- Function: keeps a torsion spring's coil centred on the handle bolt of a pair of pliers.
- Inside it: the bolt's plain shank, 7.88 mm in diameter.
- Round it: the coil, 13.0 mm in bore when fitted and about 0.1 mm less when the pliers are shut.
- At its ends: two handle walls, 9.6 mm apart, which turn against each other and must not be clamped or rubbed hard.
- It carries only the spring's side push, some tens of newtons.
- Hidden, but rain gets in.
- 20,000 a year, at little cost.

Without a sleeve the coil could drop 2.6 mm off centre on the thin shank. The load is slight, so a piece of stock steel tube is enough: S235, 12 mm outside with a 1.8 mm wall, sawn to length, tumbled and zinc plated.

The outside leaves 0.9 mm in the coil at its tightest, so the wire never grips it. The 8.4 mm bore turns freely on the shank without reaming.

At 9.1 mm long it has 0.5 mm of end play between the handle walls and can't be pinched by them.

The model, in FreeCAD:

```python
"""Sleeve."""

import FreeCAD as App
import Part
from FreeCAD import Vector

TAIL_THICK = 9.2
CHANNEL = TAIL_THICK + 0.4
SLEEVE_D, SLEEVE_WALL, SLEEVE_LONG = 12, 1.8, CHANNEL - 0.5  # the coil's arbor, free between the ears

base = Vector(0, 0, -SLEEVE_LONG / 2)
outer = Part.makeCylinder(SLEEVE_D / 2, SLEEVE_LONG, base)
bore = Part.makeCylinder(SLEEVE_D / 2 - SLEEVE_WALL, SLEEVE_LONG, base)
sleeve = outer.cut(bore)

result = sleeve
Part.show(result)
```
